This part closes a robot vacuum's battery bay from below, carries the 250 g pack and helps the robot over 8 mm door sills. The robot's centre on the floor is the datum: the belly's recess, z 13 to 15, spans x 30 to 78 and y ±57, with a tab at each end, x 47.7 to 60.3, out to y ±65, where holes for 2.9 mm tapping screws lie at (54, ±60.2). Between the bay's walls at x 31.5 and 76.5, three rows of 14.5 mm cells run along y at x 39.5, 54 and 68.5 with their undersides at z 15, valleys 2.5 mm deep between the rows and their ends at y ±50.5; just behind, from x 30 back, hangs a suction nozzle 96 mm wide with its underside at z 10, which a sill must not catch, and the whole robot, 14.4 N, may come to rest here. Yearly need: 50,000, each opened only with a tool.

The cover is an ABS moulding, a plate 2 mm thick that fills the recess flush, with about 0.3 mm of gap all round. The pack lies directly on it, so no height is lost. Two countersunk screws in the end tabs hold it, and a tool is needed to reach the cells.

Inside, two ribs stand in the valleys between the rows of cells. They are 1.2 mm wide and 2 mm high. The valleys are 2.5 mm deep, so the ribs don't lift the pack, and they stiffen the plate along its length. They don't steady the pack sideways: their tips stand 1.7 mm clear of the cells on each side, and the bay's walls, which lean in toward the top, stop the pack after about 0.5 mm.

Outside, four skids at y ±14 and ±42 spread over the nozzle's width. Each slopes from the belly down to z 10 over 11 mm, about 15 degrees, and ends just ahead of the nozzle at its height. If the robot sags on a sill, the skids lift it and the nozzle's front edge doesn't catch. They are 1.4 mm thick at the belly, thin enough to leave no deep sink marks in a 2 mm plate. Their flanks are 3 mm high, and without draft they would drag in the mould as the plate shrinks. Each flank therefore leans in by 1 degree, which thins the skids to 1.3 mm at z 10.

The model, in CadQuery:

```python
"""Battery cover."""

import cadquery as cq

WALL = 2
DRAFT = 1
BELLY_Z = 13
FLOOR_Z = BELLY_Z + WALL
NOZZLE_X = (2, 30)
NOZZLE_Z = 10
CELL_D, CELL_L = 14.5, 50.5  # AA
BAY_X = 54
BAY_W = 45
BAY_HALF = 55.5
BAY_SCREW_Y = 60.2

underside = cq.Plane(origin=(0, 0, BELLY_Z), xDir=(1, 0, 0), normal=(0, 0, -1))

cover = (
    cq.Workplane("XY", origin=(BAY_X, 0, BELLY_Z))
    .rect(BAY_W + 2 * 1.2, 2 * (BAY_HALF + 1.2))
    .extrude(WALL)
    .edges("|Z")
    .fillet(2)
)
screw_tabs = (
    cq.Workplane("XY", origin=(BAY_X, 0, BELLY_Z))
    .rect(12, 2 * (BAY_SCREW_Y + 4.5))
    .extrude(WALL)
    .edges("|Z")
    .fillet(4)
)
cover = cover.union(screw_tabs)

for x in (-CELL_D / 2, CELL_D / 2):  # ribs between the rows of cells
    rib = (
        cq.Workplane("XY", origin=(BAY_X + x, 0, FLOOR_Z - 0.5))
        .rect(1.2, 2 * CELL_L)
        .extrude(2.5, taper=DRAFT)
    )
    cover = cover.union(rib)

x = NOZZLE_X[1] + 0.6
skid = (  # lifts the nozzle over a sill
    cq.Workplane("XZ")
    .polyline([(x, BELLY_Z), (x + 1.6, NOZZLE_Z), (x + 2.6, NOZZLE_Z), (x + 14, BELLY_Z)])
    .close()
    .extrude(1, both=True)
)
flanks = (  # the block drafts their flanks
    cq.Workplane(underside)
    .center(x + 7, 0)
    .rect(16, 1.4)
    .extrude(BELLY_Z - NOZZLE_Z, taper=DRAFT)
)
skid = skid.intersect(flanks)
for y in (-42, -14, 14, 42):
    cover = cover.union(skid.translate((0, y, 0)))

# For 2.9 countersunk screws whose heads lie at the underside
cover = (
    cover.copyWorkplane(cq.Workplane(underside))
    .pushPoints([(BAY_X, BAY_SCREW_Y), (BAY_X, -BAY_SCREW_Y)])
    .cskHole(3.2, 5.5, 90)
)

result = cover
```
